Body that carries a tilting grinder head and houses its hand feed. Datum: in its underside, on the way's centre line, 58 mm from the left face; x right, y back, z up.

- Way below: 60° dovetail, 16 high, 200 wide; 8 mm gib behind, M8 gib screws at x -20, 80, 180.
- Fixed feed nut, 74 wide, at x 85 to 115, in the way. The slide must move 40 right and 23 left.
- Left face x -58: head turns -3 to +5° on a 25 mm pin at z 100; M12 bolts, put in from the right, at y ±119, z 90 and 135.
- Right face x 217: 66 mm feed spigot at z 70, four M5 on a 92 circle; valve, M6 at y 124, z 128 and 172.
- Front: worm axis x 158, z 118; bearing 42, its 70 flange at y -136, three M5 on a 58 circle. A 63 mm worm wheel turns inside.
- Lid z 190: M6 at x -15 and 206, y ±112.

The head pushes right with 600 N at z 100. Coolant outside. 120 yearly.

Gears need a closed room and the head needs a stiff face, so I choose a box, sand-cast in grey iron and open at the top. The core lifts out there, the feed nut goes in, and a lid keeps coolant out. Its side walls are about 24 mm thick beside the gears.

The left wall is a 23 mm flange. Four curved slots in it guide the M12 bolts, and their ends stop the tilt at -3 and +5°. A pocket in each side, 50 x 110 mm, lets a spanner reach the bolts.

The dovetail is milled into the floor with room for the gib, and 17.5 mm of iron stays above it. A floor window from x 45 to 138 passes the feed nut; its ends are the stops for 40 and 23 mm of travel. The spigot bore, the worm bearing's bore and the pin hole all take their places from the way, so I machine them after it.

The part in FreeCAD (millimetres):

```python
"""Upper slide."""

import math
import FreeCAD as App
import Part
from FreeCAD import Vector

BOTH = (-1, 1)
PITCH = {4: 0.7, 5: 0.8, 6: 1, 8: 1.25, 10: 1.5, 12: 1.75, 16: 2, 24: 3}  # ISO coarse threads
CLEAR = {4: 4.5, 5: 5.5, 6: 6.6, 8: 9, 10: 11, 12: 13.5, 16: 17.5}  # their clearance holes
DRAFT, STOCK, CORNER = 1.1, 3, 8.5  # sand castings' draft and machining stock; milled inside corners
PAD_Z = 850
SPINDLE_Z = 1070
PIVOT_X = 783
PIVOT_D = 25
BED_T = 38
LOWER_T = 45
SWIVEL_T = 37
UPPER_H = 190
LOWER_Z = PAD_Z + BED_T
SWIVEL_Z = LOWER_Z + LOWER_T
UPPER_Z = SWIVEL_Z + SWIVEL_T
UPPER_X = (-58, 217)
UPPER_W = 140
WAY_H, WAY_GAP, WAY_PLAY, GIB_T, WAY_SLOPE = 16, 0.5, 0.03, 8, math.tan(math.radians(30))  # 60 degree dovetails
SWIVEL_WAY = 100
SLIDE_PARTING = WAY_H - STOCK
GIB = (260, (-100, 0, 100))
GIB_X = 80
GIB_REACH = 31
TRAVEL = 40
WEAR = 23
TILT = (-3, 5)
TILT_BOLTS = [(s * 119, z) for s in BOTH for z in (-10, 35)]
TILT_FLANGE = 23
BOLT_POCKET = 102
FEED_Z = 1040
NUT_X = (85, 115)
WORM_X = 941
MODULE = 1.5
TEETH = 40
WORM_PD = 36
WORM_Z = FEED_Z + (MODULE * TEETH + WORM_PD) / 2
HOUSING_SPIGOT = 66
WORM_BEARING_Z = (26, 136, 146)
WORM_BEARING_D = 42

X, Y, Z = Vector(1, 0, 0), Vector(0, 1, 0), Vector(0, 0, 1)


def block(xs, ys, zs):
    size = [abs(b - a) for a, b in (xs, ys, zs)]
    return Part.makeBox(*size, Vector(min(xs), min(ys), min(zs)))


def round_edges(body, axis, radius):
    """Fillet the edges that run along this axis."""
    edges = [e for e in body.Edges if abs(e.tangentAt(e.FirstParameter).dot(axis)) > 0.99]
    return body.makeFillet(radius, edges)


def bar(section, xs):
    """A section in y and z, extruded along x."""
    points = [Vector(xs[0], y, z) for y, z in section]
    return Part.Face(Part.makePolygon(points + points[:1])).extrude(X * (xs[1] - xs[0]))


def tap_drill(d, pitch):
    return round(d - pitch + 0.01, 1) if d < 15 else round(2 * (d - pitch)) / 2


def tapped(body, places, inward, d, depth):
    """Blind threads, with the tap drill's hole under them."""
    pitch = PITCH[d]
    for place in places:
        body = body.cut(Part.makeCylinder(d / 2, depth, place, inward))
        body = body.cut(Part.makeCylinder(tap_drill(d, pitch) / 2, depth + 2.5 * pitch, place, inward))
    return body


def arc_slot(origin, point, width, screw, angles, depth):
    """A slot about the origin, whose ends stop a screw at this point after these angles."""
    radius, middle = math.hypot(*point), math.atan2(point[1], point[0])
    spare = (width - screw) / 2 / radius
    start = middle + math.radians(angles[0]) + spare
    end = middle + math.radians(angles[1]) - spare
    half = width / 2

    def polar(r, angle, along=0):
        return origin + Vector(
            0,
            r * math.cos(angle) - along * math.sin(angle),
            r * math.sin(angle) + along * math.cos(angle),
        )

    arcs = [
        Part.Arc(polar(radius - half, start), polar(radius - half, (start + end) / 2), polar(radius - half, end)),
        Part.Arc(polar(radius - half, end), polar(radius, end, half), polar(radius + half, end)),
        Part.Arc(polar(radius + half, end), polar(radius + half, (start + end) / 2), polar(radius + half, start)),
        Part.Arc(polar(radius + half, start), polar(radius, start, -half), polar(radius - half, start)),
    ]
    return Part.Face(Part.Wire([arc.toShape() for arc in arcs])).extrude(X * depth)


def dovetail(half, rear=0, high=WAY_H):
    """Section of a way that stands on z = 0; rear widens it for the gib."""
    foot, top = half - WAY_H * WAY_SLOPE, half + (high - WAY_H) * WAY_SLOPE
    return [(-foot, 0), (foot + rear, 0), (top + rear, high), (-top, high)]


def gibbed(half):
    return dovetail(half + WAY_PLAY, GIB_T + 0.3, WAY_H + WAY_GAP)


def rounded_outline(corners, radius, inset, z):
    """A counterclockwise, right-angled outline with rounded corners, moved inwards by the inset."""
    arcs = []
    for i, (x, y) in enumerate(corners):
        corner = Vector(x, y, z)
        a = (corner - Vector(*corners[i - 1], z)).normalize()
        b = (Vector(*corners[(i + 1) % len(corners)], z) - corner).normalize()
        centre = corner + (b - a) * radius
        r = radius - inset * a.cross(b).z  # inside corners grow
        arcs.append((centre - b * r, centre + (a - b) * (r / math.sqrt(2)), centre + a * r))
    edges = []
    for arc, following in zip(arcs, arcs[1:] + arcs[:1]):
        edges.append(Part.Arc(*arc).toShape())
        edges.append(Part.LineSegment(arc[2], following[0]).toShape())
    return Part.Wire(edges)


FEED = Vector(UPPER_X[1], 0, FEED_Z - UPPER_Z)
WORM = Vector(WORM_X - PIVOT_X, 0, WORM_Z - UPPER_Z)
TILT_AXIS = Vector(UPPER_X[0], 0, SPINDLE_Z - UPPER_Z)
LID_SCREWS = [Vector(x, s * 112, UPPER_H) for s in BOTH for x in (-15, 206)]
HOUSING_SCREWS = [
    FEED + Vector(0, 46 * math.cos(math.radians(a)), 46 * math.sin(math.radians(a))) for a in (45, 135, 225, 315)
]
WORM_SCREWS = [
    WORM + Vector(29 * math.cos(math.radians(a)), -WORM_BEARING_Z[1], 29 * math.sin(math.radians(a)))
    for a in (90, 210, 330)
]
VALVE_SCREWS = [Vector(UPPER_X[1], 110 + 14, 160 + z) for z in (-32, 12)]

# Cast body, drafted both ways from the parting plane
slope = math.tan(math.radians(DRAFT))
widest = UPPER_W + 2
foot = widest - SLIDE_PARTING * slope
top = widest - (UPPER_H - SLIDE_PARTING) * slope
slide = bar(
    [(-foot, 0), (foot, 0), (widest, SLIDE_PARTING), (top, UPPER_H), (-top, UPPER_H), (-widest, SLIDE_PARTING)],
    UPPER_X,
)

# Drafted room, open at the top
room = [(-35, -94), (29, -94), (29, -118), (195, -118), (195, 118), (29, 118), (29, 94), (-35, 94)]
room_depth = UPPER_H + STOCK - 34
mouth = rounded_outline(room, 10, 0, UPPER_H + STOCK)
floor = rounded_outline(room, 10, room_depth * slope, UPPER_H + STOCK - room_depth)
slide = slide.cut(Part.makeLoft([mouth, floor], True, True))

# Way and its gib screws
slide = slide.cut(bar(gibbed(SWIVEL_WAY), (-400, 400)))
for x in GIB[1]:
    place = Vector(GIB_X + x, SWIVEL_WAY + GIB_REACH + 12, WAY_H / 2 + WAY_GAP)
    slide = slide.cut(Part.makeCylinder(8 / 2, 12 + 30, place, -Y))

nut_room = block((NUT_X[0] - TRAVEL, NUT_X[1] + WEAR), (-47, 47), (0, 40))
slide = slide.cut(round_edges(nut_room, Z, CORNER))  # its ends stop the hand feed

# Tilting flange
for side in BOTH:
    window = block((UPPER_X[0] + TILT_FLANGE, 15), (side * BOLT_POCKET, side * 150), (58, 168))
    slide = slide.cut(round_edges(window, Y, CORNER))
for bolt in TILT_BOLTS:
    slide = slide.cut(arc_slot(TILT_AXIS, bolt, CLEAR[12], 12, TILT, TILT_FLANGE))
slide = slide.cut(Part.makeCylinder(PIVOT_D / 2, 30, TILT_AXIS, X))

# Feed housing
slide = slide.cut(Part.makeCylinder(HOUSING_SPIGOT / 2, 30, FEED, -X))
slide = tapped(slide, HOUSING_SCREWS, -X, 5, 12)

# Worm bearing
slide = slide.cut(Part.makeCylinder(WORM_BEARING_D / 2, 50, WORM - Y * 100, -Y))
slide = slide.cut(Part.makeCylinder(72 / 2, 150 - WORM_BEARING_Z[1], WORM - Y * WORM_BEARING_Z[1], -Y))
slide = tapped(slide, WORM_SCREWS, Y, 5, 14)

# Lid and valve
slide = tapped(slide, LID_SCREWS, -Z, 6, 13)
slide = tapped(slide, VALVE_SCREWS, -X, 6, 13)

result = slide.removeSplitter()
Part.show(result)
```
